Two joint housings of a robot arm, shoulder and elbow, face each other 172 mm apart, and this link joins them rigidly. Both ends are alike. From the centre of each 90 mm housing face there is a 56 mm bore 4 mm deep, a 4 mm dowel standing 5 mm proud at 34 mm radius, along the joint axis and on the same side at both ends, and an O-ring of 75 mm bore. Four M5 screws come out of the housing 27 mm either way along the joint axis and 18 mm either way across it. They lean 25° toward the middle and reach 10 mm past the face. Two cables, 3.5 and 2.2 mm thick, run through. The link bends under 107 Nm in work and 160 Nm in an emergency stop. It sees dust, splashes and people's hands. We build 1,500 a year.

Light and stiff between two thick ends: that suggests a thin tube with a collar at each end, in one piece. I cast it in A356 in a permanent mould, with a core because the 84 mm inside is wider than the 48 mm bore of the collars. Heat treatment to T6, turning, drilling and paint follow.

The outside is 90 mm, flush with the housings, and the wall 3 mm. Its section modulus is 17,260 mm³, so 160 Nm gives 9 MPa.

The slanted threads set the collars. Drilled 12.5 mm along the slant, a hole reaches 12.2 mm deep at its lowest edge, so the collar is 13 mm thick. A 6 mm spot face gives the drill a square start on the slope.

Spigots of 55.97 mm, 3 mm long, centre both ends. A 4.02 mm hole takes each dowel and fixes the angle.

The model, in CadQuery:

```python
"""Upper arm tube."""

import math
import cadquery as cq

UPPER_ARM = 280
LEAD = 0.5  # lead-in chamfer
EDGE = 0.3  # broken edge
SLIP = 0.03  # clearance of a pilot, off its diameter
PITCH = {5: 0.8}
DOWEL_DEPTH = 5
DOWEL_SLIP = 4.02
R, PORT_X = 45, 54
ARM_WALL, ELBOW_COLLAR = 3, 13
PILOT_D, RING_R = 56, 34
ARM_SCREWS = (27, 18)  # from the middle of the side face, along the joint and across it
PILOT_T = 3
ARM_SCREW = (5, 16)
ARM_SLANT = 25
ARM_SEAT = 6
ARM_THREAD = 11.2
ARM_SPOT = 6
ARM_SPOT_DEPTH = round(ARM_SPOT / 2 * math.tan(math.radians(ARM_SLANT)) + 0.2, 1)
UPPER_TUBE = UPPER_ARM - 2 * PORT_X
COLLAR_T, SPIGOT_WALL = 13, 4


def chamfered(corners):
    """An outline from its corners (r, z); a third number chamfers that corner."""
    points = []
    for k, (r, z, *size) in enumerate(corners):
        if not size:
            points.append((r, z))
            continue
        for other in (corners[k - 1], corners[(k + 1) % len(corners)]):
            share = size[0] / math.hypot(other[0] - r, other[1] - z)
            points.append((r + (other[0] - r) * share, z + (other[1] - z) * share))
    return points


def turned(corners):
    """The solid revolved about z from its half section."""
    return cq.Workplane("XZ").polyline(chamfered(corners)).close().revolve(360, (0, 0, 0), (0, 1, 0))


def drilled_depth(d, thread_depth):
    return thread_depth + 1.6 * PITCH[d]


def arm_tube_inside(length):
    """The cored bore, with a collar at each end."""
    neck, inside = PILOT_D / 2 - SPIGOT_WALL, R - ARM_WALL
    return [
        (neck, length + PILOT_T),
        (neck, length - ELBOW_COLLAR),
        (inside, length - ELBOW_COLLAR, 1.5),
        (inside, COLLAR_T, 1.5),
        (neck, COLLAR_T),
        (neck, -PILOT_T),
    ]


def arm_tube_section(length):
    spigot = (PILOT_D - SLIP) / 2
    return [
        (spigot, -PILOT_T, LEAD),
        (spigot, 0),
        (R, 0, EDGE),
        (R, length, EDGE),
        (spigot, length),
        (spigot, length + PILOT_T, LEAD),
        *arm_tube_inside(length),
    ]


def screw_hole():
    """Spot face, thread and tap drill of a slanted screw, up from its place."""
    d = ARM_SCREW[0]
    core_r, bottom = (d - PITCH[d]) / 2, drilled_depth(d, ARM_THREAD)
    return turned([
        (0, -ARM_SEAT),
        (ARM_SPOT / 2, -ARM_SEAT),
        (ARM_SPOT / 2, ARM_SPOT_DEPTH),
        (d / 2, ARM_SPOT_DEPTH),
        (d / 2, ARM_THREAD),
        (core_r, ARM_THREAD),
        (core_r, bottom),
        (0, bottom),
    ])


def dowel_hole(d, depth):
    """Blind reamed hole with a lead-in."""
    drill_r = (round(d) - 0.2) / 2
    return turned([
        (0, 0),
        (d / 2 + EDGE, 0),
        (d / 2, EDGE),
        (d / 2, depth),
        (drill_r, depth),
        (drill_r, depth + 0.6),
        (0, depth + 0.6),
    ])


def arm_tube_end():
    """Spot faces and threads for the slanted screws, and the dowel hole; z points into the tube."""
    x, y = ARM_SCREWS
    cutters = [dowel_hole(DOWEL_SLIP, DOWEL_DEPTH + LEAD).translate((-RING_R, 0, 0))]
    for end in (1, -1):
        slanted = screw_hole().rotate((0, 0, 0), (0, 1, 0), -end * ARM_SLANT)
        for side in (1, -1):
            cutters.append(slanted.translate((end * x, side * y, 0)))
    return cutters


tube = turned(arm_tube_section(UPPER_TUBE))
for cutter in arm_tube_end():
    far_cutter = cutter.rotate((0, 0, 0), (1, 0, 0), 180).translate((0, 0, UPPER_TUBE))
    tube = tube.cut(cutter).cut(far_cutter)

result = tube
```
